All that falls through a blasting cabinet's work floor must run into a sump and on to the pump well behind. Datum: the cabinet's middle, front and floor for x, y and z. The body's inside spans x ±444, y 6 to 854; leave 3 mm at sides and front. The hopper slides in from behind on ledges at z 795, x ±434 to ±444. The knee recess below falls from z 797 at the front to 644 at y 164. Four floor tubes, 25 square, corners 3, 880 long, lie at y 220, 430, 640 and 830, tops at z 878; one end may take 491 N. The well is 280 wide, its floor at z 180; slurry stands to z 380. G1 overflow: x −207, z 392. Hose grommets, hole 42: x −104 and −220, z 702. Drip drains, Ø14: right side, y 300 and 565, z 826. 200 a year.

Grit has to slide down by itself, so the front falls at 41° and the sides at 65°, to a sump floor 280 wide and 103 deep. The front slope passes about 11 mm over the top of the knee recess.

The throat to the well is 280 wide and ends at z 340. That is 40 mm under the surface, so spray and floating debris stay out of the well.

Round the top runs an upright rim, 13 mm thick at the sides and front. The tubes lie flush in notches 26 wide and bear on 12 mm at each end: 491 N / (12 × 19 mm) = 2.2 MPa. Under the sides, 10 mm runners slide on the ledges.

Elsewhere the wall is 6 mm of epoxy and glass mat, laid by hand over a plug that comes out upward. The back is upright, without draft, so that side of the mould is loose. So are the strips that shape the rim's inside, which is upright too, for 73 mm. The holes are drilled afterwards.

The part in FreeCAD (millimetres):

```python
"""Hopper."""

import math
import FreeCAD as App
import Part
from FreeCAD import Vector

PX = Vector(1, 0, 0)
PY = Vector(0, 1, 0)
WIDTH = 900
DEPTH = 860
WALL = 6  # laminate of body and hopper
SIDE_X = WIDTH / 2
EDGE_R = 10
BOND_GAP = 3  # between the shell's rough inside and hopper, ceiling and back wall, filled with resin paste
HOPPER_LEDGE = (10, 820, 40)
TRAY_DRAIN_Y, TRAY_DRAIN_Z, TRAY_DRAIN_D = (300, 565), 826, 14
FLOOR_Z, HOPPER_Z, SUMP_Z = 878, 805, 180
LEDGE, RUNNER_H = 16, 10  # the band round the hopper's top together with its bond gap, and the height of the runners under its sides
SUMP_FRONT, WELL_R = 745, 140
HOPPER_REAR = DEPTH - 2 * WALL
THROAT_H = 160  # the way into the pump well lies under water, so that neither spray nor debris passes
PUMP_Y = 1005
TANK_HOLE = 34
BAR_SIZE = 25
BAR_Y = (220, 430, 640, 830)
OVERFLOW = (-207, 392)
CASING_TURN = 210
OUTLET_X = 94
OUTLET_Y = -45
DELIVERY_Z = 702
MIST_DRAIN_X = -220
GROMMET_HOLE = 42

WET_END = App.Placement(Vector(0, PUMP_Y, 0), App.Rotation(Vector(0, 0, 1), CASING_TURN))
DELIVERY_X = WET_END.multVec(Vector(OUTLET_X, OUTLET_Y, 0)).x
# each place is a point on the outside and the direction out of the wall
GROMMETS = [(Vector(x, DEPTH - WALL, DELIVERY_Z), PY) for x in (DELIVERY_X, MIST_DRAIN_X)]
OVERFLOW_PORT = (Vector(OVERFLOW[0], DEPTH - WALL, OVERFLOW[1]), PY)
HOPPER_HOLES = [(TRAY_DRAIN_D, LEDGE - BOND_GAP, [(Vector(SIDE_X - WALL - BOND_GAP, y, TRAY_DRAIN_Z), PX) for y in TRAY_DRAIN_Y]),
                (TANK_HOLE, WALL, [OVERFLOW_PORT]), (GROMMET_HOLE, WALL, GROMMETS)]


def drill_through(piece, holes):
    """Drills the piece."""
    return piece.cut([Part.makeCylinder(diameter / 2, wall + 1, origin, -outward)
                      for diameter, wall, places in holes for origin, outward in places])


def hopper_section(z):
    """Half width and front edge of the hopper's inside at a height."""
    share = (z - SUMP_Z) / (HOPPER_Z - SUMP_Z)
    return WELL_R + share * (SIDE_X - WALL - LEDGE - WELL_R), SUMP_FRONT + share * (WALL + LEDGE - SUMP_FRONT)


def hopper_form(grow):
    """The room in the hopper (grow 0) or its outside (grow WALL)."""
    (low_half, low_front), (high_half, high_front) = hopper_section(SUMP_Z), hopper_section(HOPPER_Z)
    wider = grow * math.hypot(1, (high_half - low_half) / (HOPPER_Z - SUMP_Z))
    longer = grow * math.hypot(1, (high_front - low_front) / (HOPPER_Z - SUMP_Z))
    rear = HOPPER_REAR + grow
    bottom = SUMP_Z - grow
    half, front = hopper_section(bottom)
    # the wedge rises along y with its front towards +z, and is then stood upright
    form = Part.makeWedge(-half - wider, bottom, -rear, -rear, -high_half - wider,
                          half + wider, HOPPER_Z, longer - front, longer - high_front, high_half + wider)
    return form.rotated(Vector(0, 0, 0), PX, 90)


def band_outline(gap):
    """The shell's inside at the top of the hopper's slopes, less that gap at the sides and the front."""
    side, front, rear = SIDE_X - WALL - gap, WALL + gap, DEPTH - WALL
    r = EDGE_R - WALL
    mid = r * (1 - math.sqrt(0.5))
    z = HOPPER_Z
    return Part.Face(Part.Wire([
        Part.makePolygon([Vector(side, front + r, z), Vector(side, rear, z),
                          Vector(-side, rear, z), Vector(-side, front + r, z)]),
        Part.Arc(Vector(-side, front + r, z), Vector(-side + mid, front + mid, z), Vector(-side + r, front, z)).toShape(),
        Part.LineSegment(Vector(-side + r, front, z), Vector(side - r, front, z)).toShape(),
        Part.Arc(Vector(side - r, front, z), Vector(side - mid, front + mid, z), Vector(side, front + r, z)).toShape(),
    ]))


holes = HOPPER_HOLES

half, front = hopper_section(HOPPER_Z)
band = band_outline(BOND_GAP).extrude(Vector(0, 0, FLOOR_Z - HOPPER_Z))  # bonded to the shell; the floor lies on it
hopper = hopper_form(WALL).fuse(band)
hopper = hopper.cut(Part.makeBox(2 * half, HOPPER_REAR - front, FLOOR_Z - HOPPER_Z, Vector(-half, front, HOPPER_Z)))
runner_w = LEDGE - BOND_GAP
runners = [Part.makeBox(runner_w, HOPPER_LEDGE[1], RUNNER_H,
                        Vector(x, DEPTH - WALL - HOPPER_LEDGE[1], HOPPER_Z - RUNNER_H))
           for x in (-half - runner_w, half)]  # runners, which slide in on the ledges
hopper = hopper.fuse(runners).removeSplitter()
hopper = hopper.cut(hopper_form(0))
hopper = hopper.cut(Part.makeBox(2 * WELL_R, 2 * WALL, THROAT_H,
                                 Vector(-WELL_R, HOPPER_REAR, SUMP_Z)))  # throat to the pump well
hopper = hopper.cut([Part.makeBox(WIDTH, BAR_SIZE + 1, BAR_SIZE,
                                  Vector(-SIDE_X, y - (BAR_SIZE + 1) / 2, FLOOR_Z - BAR_SIZE)) for y in BAR_Y])
hopper = drill_through(hopper, holes)

result = hopper.removeSplitter()
Part.show(result)
```
